Both legs of a 110 mg jumping robot hang from a small plate that whips them down at take-off.

From the middle of the plate's hinge axis (x rearward, z up):

- The plate slopes forward, 40° below level, and is 0.475 thick. It has two slots, 0.55 × 0.25, with their outer ends centred 1.5 along it and 1.45 to each side; they run inward and lean 26° toward the hinge.
- On its front face the legs' connection must cross between a thread slot, which ends 0.94 along, and a thread hole at 1.85. A tight loop of thread joins the two over that face.
- Two feet stand 5.0 below the hinge. Their flat soles, 0.15 thick, begin at x = 8.3, y = ±3.9. Forward of that each foot curves up through 22° at 8 mm radius, then runs straight for 1.8.
- Kick torque: 0.7 N mm for both legs. At the end of the swing the hinge's stop may see no more than 1.6 N mm.
- The legs must go in from the front of the finished plate.
- Twenty a year.

One wire for both legs needs no fitting at the plate: it goes through like a staple, and thread and glue hold it down. I use superelastic nickel-titanium, 0.2 mm thick, bent round the pins of a jig and shape-set there.

The material protects the hinge. Each leg gives way at about 450 MPa × 0.2³ / 6 = 0.6 N mm, so the two pass on about 1.2 N mm, below the 1.6 allowed, and then spring back. The kick's 0.35 N mm a leg stays below that.

Between the slots the wire lies flat on the plate in a bow, its two sides sloping at 26° to a crown of 2.2 mm radius. The crown sits 1.04 mm from the hinge, just past the thread slot and under the lashing. Being off the line between the slots, it also keeps the staple from rolling.

Knees and ankles have a gentle 1.0 mm radius so that they thread through the slots. Each end follows its foot's curve and laps 0.5 mm along the sole.

CAD program (CadQuery, mm):

```python
"""Leg wire."""

import math
import cadquery as cq

SKIN = 0.2
BOND = 0.025
FILM = 0.025
CORE = FILM / 2 + BOND  # from the middle of the film to a skin
FACE = CORE + SKIN  # and to the outside
HINGE_Z = 5.0
PITCH = 10  # the head stands nose up
FOLD = 50  # the shut link hangs below the plane of the head
TOOTH_GAP = 0.1  # from the fold's axis to the tips of the teeth: the film bends between them and the kerf passes
LEG_AT, LEG_HALF = 1.5, 1.45
FOOT_T = 0.15
FOOT_X, FOOT_Y = 8.3, 3.9
HEEL_L = 1.8
HEEL_R = 8.0
HEEL_TURN = 22
WIRE_D, WIRE_R = 0.2, 0.4
BOW_SLOPE, BOW_R = 26, 2.2  # it lies flat on the link's face, bowed toward the hinge, and the strand lashes its crown down
KNEE = 0.7  # behind the link's film
KNEE_R, ANKLE = 1.0, 0.3  # knee and ankle are gentle enough to thread through the link; the ankle lies this far before the heel
WIRE_LAP = 0.5  # along the sole


def tan(degrees):
    return math.tan(math.radians(degrees))


def shift(x=0.0, y=0.0, z=0.0):
    return cq.Location((x, y, z))


def pitch(degrees):
    return cq.Location((0, 0, 0), (0, 1, 0), degrees)


def spot(frame, x=0.0, y=0.0, z=0.0):
    return cq.Vector((frame * shift(x, y, z)).toTuple()[0])


def fold_radius(angle):
    """The film's inner radius in a fold: it bends evenly from teeth to teeth."""
    return 2 * TOOTH_GAP / math.radians(angle) - FILM / 2


def fold_gain(angle):
    """How much further each panel lies from the fold's sharp corner than it lay from its line."""
    return (fold_radius(angle) + FILM / 2) * tan(angle / 2) - TOOTH_GAP


BOW_RISE = LEG_HALF * tan(BOW_SLOPE)  # to where the bow's two straights would meet
HINGE = shift(z=HINGE_Z)
HEAD = HINGE * pitch(PITCH)
LINK = HEAD * shift(-fold_gain(FOLD)) * pitch(-FOLD) * shift(-fold_gain(FOLD))
FEET = [shift(FOOT_X, side * FOOT_Y) for side in (1, -1)]


def rounded_path(corners, radii):
    """Straights through the corners, joined by arcs of those radii."""
    edges, at = [], corners[0]
    for before, corner, after, radius in zip(corners, corners[1:], corners[2:], radii):
        inward, outward = (corner - before).normalized(), (after - corner).normalized()
        back = radius * math.tan(inward.getAngle(outward) / 2)
        start, end = corner - inward * back, corner + outward * back
        edges += [cq.Edge.makeLine(at, start), cq.Edge.makeTangentArc(start, inward, end)]
        at = end
    return edges + [cq.Edge.makeLine(at, corners[-1])]


def leg_path():
    """From the right sole (+y) up through the link, over its face and down to the left sole; about the hinge."""
    halves, bed = [], HEEL_R - WIRE_D / 2
    for side, foot in zip((1, -1), FEET):
        sole = foot * shift(z=FOOT_T + WIRE_D / 2)
        heel = sole * shift(-bed * tan(HEEL_TURN / 2)) * pitch(HEEL_TURN)
        hole = LINK * shift(-LEG_AT, side * LEG_HALF)
        halves.append([
            spot(sole, WIRE_LAP),
            spot(heel),
            spot(heel, -bed * tan(HEEL_TURN / 2) - HEEL_L - ANKLE),
            spot(hole, z=-KNEE),
            spot(hole, z=FACE + WIRE_D / 2),
        ])
    corners = [*halves[0], spot(LINK, BOW_RISE - LEG_AT, 0, FACE + WIRE_D / 2), *halves[1][::-1]]
    radii = [bed, KNEE_R, KNEE_R, WIRE_R]
    return rounded_path([corner - spot(HINGE) for corner in corners], [*radii, BOW_R, *radii[::-1]])


edges = leg_path()

result = (
    cq.Workplane(cq.Plane(origin=edges[0].startPoint(), normal=edges[0].tangentAt(0)))
    .circle(WIRE_D / 2)
    .sweep(cq.Wire.assembleEdges(edges), transition="transformed")
)
```
